A tension roller for the 6 mm toothed belt that drives a robot's elbow. It runs on the smooth back of the belt, which its pulleys guide sideways.

1. Bearing: flanged, 4 mm bore, 8 mm outside, 3 mm wide, with a flange 9.2 mm across and 0.6 mm thick at one face. The belt's middle must lie over the bearing's middle.
2. From the flange side a fixed sleeve of 5 mm diameter reaches in to the inner ring, 2.8 mm from the inside of the yoke's cheek. From the other side comes a fixed 4 mm pin.
3. The yoke round the roller is 8.6 mm wide inside, and its back lies 7 mm from the axis.
4. Belt force up to 40 N, at about 30 rpm.
5. Dry indoor air. 60 a year.

The yoke leaves room for a roller 12 mm in diameter and 8 mm wide: 1 mm at the back and 0.3 mm at each face. The 6 mm belt keeps 1 mm to each edge, and since its pulleys guide it, the roller needs no rims.

The bore has two steps. From one face a seat reamed to 7.97 mm grips the bearing. At 4.9 mm it opens to 9.4 mm, and the bearing's flange rests on that step. The bearing then lies from 2.5 to 5.5 mm, with its middle at 4 mm, under the middle of the belt. The wider part clears the fixed sleeve.

The wall is 2 mm thick round the seat and 1.3 mm beside it. The force presses the seat with 40 / (8 x 2.4) = 2 MPa, which is little for PLA.

The roller is printed upright and solid in 0.1 mm layers, so the running face comes out round and smooth.

The part in build123d (millimetres):

```python
"""Roller."""

from build123d import *

REAMED_FIT = 0.03  # the seat is reamed after printing, this much smaller than the bearing
ROLLER_D = 12
ROLLER_W = 8
ROLLER_SEAT = 8
Z = Vector(0, 0, 1)


def spot(place, *p):
    return (place * Pos(*p)).position


def aim(place, way):
    return spot(place, way) - place.position


FIXED = Location()


def turned(profile, mode=Mode.ADD, at=FIXED, arc=360):
    """Revolves the corners (r, z) or (r, z, fillet) about the Z axis of at."""
    with BuildSketch(Plane(at * Plane.XZ.location)) as section:
        Polygon(*[p[:2] for p in profile], align=None)
        for r, z, radius in (p for p in profile if len(p) == 3):
            fillet(section.vertices().sort_by_distance((r, z, 0))[0], radius)
    revolve(section.sketch, Axis(at.position, aim(at, Z)), arc, mode=mode)


seat = (ROLLER_SEAT - REAMED_FIT) / 2
with BuildPart() as part:
    turned([(seat, 0), (ROLLER_D / 2, 0), (ROLLER_D / 2, ROLLER_W), (4.7, ROLLER_W), (4.7, 4.9), (seat, 4.9)])  # seat of an MF84ZZ

result = part.part
```
